Close the back and the underside of a motor housing on a robot arm. The panel must come off rearward while the housing's cover stays on. Measure from the forearm's axis and the motor plate's front face.

The cover is a channel, open below and behind. Inside it reaches 110.5 mm left, 72.5 right and 103.5 up, and it ends 233 back. Its left wall goes down to 75 below, its right wall only to 64. Both walls have holes for M4 screws 220 back, at 48 below and 76 above; nobody can reach a nut there. The motor plate's lower edge is 73.5 below, with two M4 threads 6 back, 30 and 76 left. The motors end 221 back.

The rear also takes a blanked M25 gland, 84 left and 44 below, and an M5 earth stud. Scale and spray come from all sides. We need 400 a year.

Rear wall and floor in one sheet leave no seam along the lower rear edge. I laser it from 1.5 mm DC01, fold it and paint it, but for a bare spot round the earth stud on the inner face, where the lug must touch steel.

It is 182 mm wide, 0.5 mm clear of the cover on each side. The floor runs 233 mm forward, under the motor plate, and is screwed to its edge from below. Two flanges fold forward from the rear wall and lie against the cover's walls. They carry clinch nuts in 5.4 mm holes, so all screws go in from outside.

The right wall of the cover ends early, so the floor has a lip there that folds up in line with it and leaves a 0.5 mm slit. Reliefs 2 mm wide at the ends of the flanges and the lip keep the bends from tearing.

The bending order follows from the shape: lip and flanges first, floor last. Folded earlier, the floor would stand 233 mm high at the end of the punch and hit the press's ram. The punch for the last bend must fit into the 180 mm between the flanges. The rear wall stops 1.5 mm below the cover's top; that gap, the reliefs, the 0.5 mm slits at the sides and the corner behind the lip, which is open 6.5 by 9.5 mm, need a foam seal behind them.

CAD program (build123d, mm):

```python
"""Rear panel. x runs forward, y left and z up from a point on the forearm's axis, 62 mm ahead of the motor plate's front face."""

from build123d import *

X, Y, Z = Vector(1, 0, 0), Vector(0, 1, 0), Vector(0, 0, 1)
CLEARANCE = {3: 3.4, 4: 4.5, 5: 5.5, 6: 6.6, 8: 9, 10: 11, 16: 18}


def seat(origin, way, across=None):
    """A place whose z points along way."""
    return Plane(origin, across or (Y if abs(way.X) > 0.9 else X), way).location


def outline(points):
    """A face from (x, y) or (x, y, corner radius)."""
    with BuildSketch(mode=Mode.PRIVATE) as sketch:
        turn = sum(a[0] * b[1] - b[0] * a[1] for a, b in zip(points, [*points[1:], points[0]]))
        Polygon(*[p[:2] for p in (points if turn > 0 else points[::-1])], align=None)
        for x, y, radius in (p for p in points if len(p) > 2):
            fillet(sketch.vertices().sort_by_distance((x, y, 0))[0], radius)
    return sketch.sketch


EARTH_STUD = (5, 12)
CASE_BACK = -62
MOTOR_PLATE_THICK = 12


def along(x, y=0, z=0):
    """A place on the forearm that looks forward: its points are (y, z)."""
    return seat((x, y, z), X)


COVER_BACK = -295
COVER_NEAR = 112
COVER_FAR = -74
COVER_TOP = 105
COVER_LOW = -75
SHEET, BEND_R, EDGE_BREAK = 1.5, 1.5, 0.3
FAR_WALL_LOW = -64  # a lip of the floor closes the rest
COVER_SCREWS_UP, REAR_FLANGE, REAR_FLANGE_SPAN, CLINCH = (-48, 76), 22, (-64, 94), 5.4
COVER_SCREWS_X = (CASE_BACK - MOTOR_PLATE_THICK / 2, COVER_BACK + 13)
FLOOR_SCREWS_Y = (30, 76)
REAR_GLAND_AT, REAR_GLAND_HOLE = (84, -44), 25.2
REAR_STUD_AT = (-40, -20)


def sheet_section(path, thick=SHEET, radius=BEND_R):
    """The section of a bent sheet from the outline of its middle plane."""
    with BuildSketch(mode=Mode.PRIVATE) as section:
        with BuildLine() as middle:
            FilletPolyline(*path, radius=radius + thick / 2)
        trace(line_width=thick)
    return section.sketch


def cut_rims(sheet):
    """The edges between a sheet's two skins and the cut face of its outline."""
    cuts = [f for f in sheet.faces().filter_by(GeomType.PLANE) if any(abs(e.length - SHEET) < 0.01 for e in f.edges())]
    edges = [e for f in cuts for e in f.edges()]
    return [e for e in edges if sum(e.is_same(other) for other in edges) == 1]


def punch(place, shape, deep=4):
    extrude(shape.moved(place * Pos(0, 0, deep / 2)), deep * 1.5, dir=-Plane(place).z_dir, mode=Mode.SUBTRACT)


def discs(points, d):
    with BuildSketch(mode=Mode.PRIVATE) as holes:
        with Locations(*points):
            Circle(d / 2)
    return holes.sketch


REAR_SPAN, REAR_TOP, RELIEF, RELIEF_DEEP = (COVER_FAR + SHEET + 0.5, COVER_NEAR - SHEET - 0.5), COVER_TOP - SHEET - BEND_R, 2, 5.5
LIP_X, LIP_TOP = (COVER_BACK + 8, CASE_BACK), FAR_WALL_LOW - 0.5


def rear_cuts():
    """What is cut from the rear wall, in (y, z)."""
    return [discs([REAR_GLAND_AT], REAR_GLAND_HOLE), discs([REAR_STUD_AT], EARTH_STUD[0])]


def floor_cuts():
    """And from the floor, in (x, y)."""
    return [discs([(COVER_SCREWS_X[0], y) for y in FLOOR_SCREWS_Y], CLEARANCE[4])]


def lip_relief():
    return outline([(x, COVER_FAR + way * RELIEF_DEEP) for x, way in ((LIP_X[0] - RELIEF, -1), (CASE_BACK, -1), (CASE_BACK, 1), (LIP_X[0] - RELIEF, 1))])


back, low = COVER_BACK + SHEET / 2, COVER_LOW + SHEET / 2
near, far = COVER_NEAR - 1.5 * SHEET, COVER_FAR + 1.5 * SHEET
with BuildPart() as panel:
    extrude(sheet_section([(back, REAR_TOP), (back, low), (CASE_BACK, low)]).moved(seat((0, REAR_SPAN[0], 0), -Y)), REAR_SPAN[1] - REAR_SPAN[0], dir=Y)
    for y in (COVER_NEAR, COVER_FAR):
        punch(along(COVER_BACK + SHEET), outline([(y + way * RELIEF_DEEP, z) for way, z in ((-1, REAR_FLANGE_SPAN[0] - RELIEF), (1, REAR_FLANGE_SPAN[0] - RELIEF), (1, REAR_FLANGE_SPAN[1] + RELIEF), (-1, REAR_FLANGE_SPAN[1] + RELIEF))]))
    punch(Pos(0, 0, COVER_LOW + SHEET), lip_relief())
    for y, way in ((near, -1), (far, 1)):
        extrude(sheet_section([(COVER_BACK + REAR_FLANGE, y), (back, y), (back, y + way * 8)]).moved(Pos(0, 0, REAR_FLANGE_SPAN[0])), REAR_FLANGE_SPAN[1] - REAR_FLANGE_SPAN[0], dir=Z)
        punch(seat((0, y, 0), -Y), discs([(COVER_SCREWS_X[1], z) for z in COVER_SCREWS_UP], CLINCH))
    extrude(sheet_section([(COVER_FAR + SHEET / 2, LIP_TOP), (COVER_FAR + SHEET / 2, low), (COVER_FAR + 8, low)]).moved(along(LIP_X[0])), LIP_X[1] - LIP_X[0], dir=X)
    for cut in rear_cuts():
        punch(along(COVER_BACK + SHEET), cut)
    for cut in floor_cuts():
        punch(Pos(0, 0, COVER_LOW + SHEET), cut)
    chamfer([e for e in cut_rims(panel.part) if e.length > REAR_FLANGE], EDGE_BREAK)  # the brush does not reach into the reliefs

result = panel.part
```
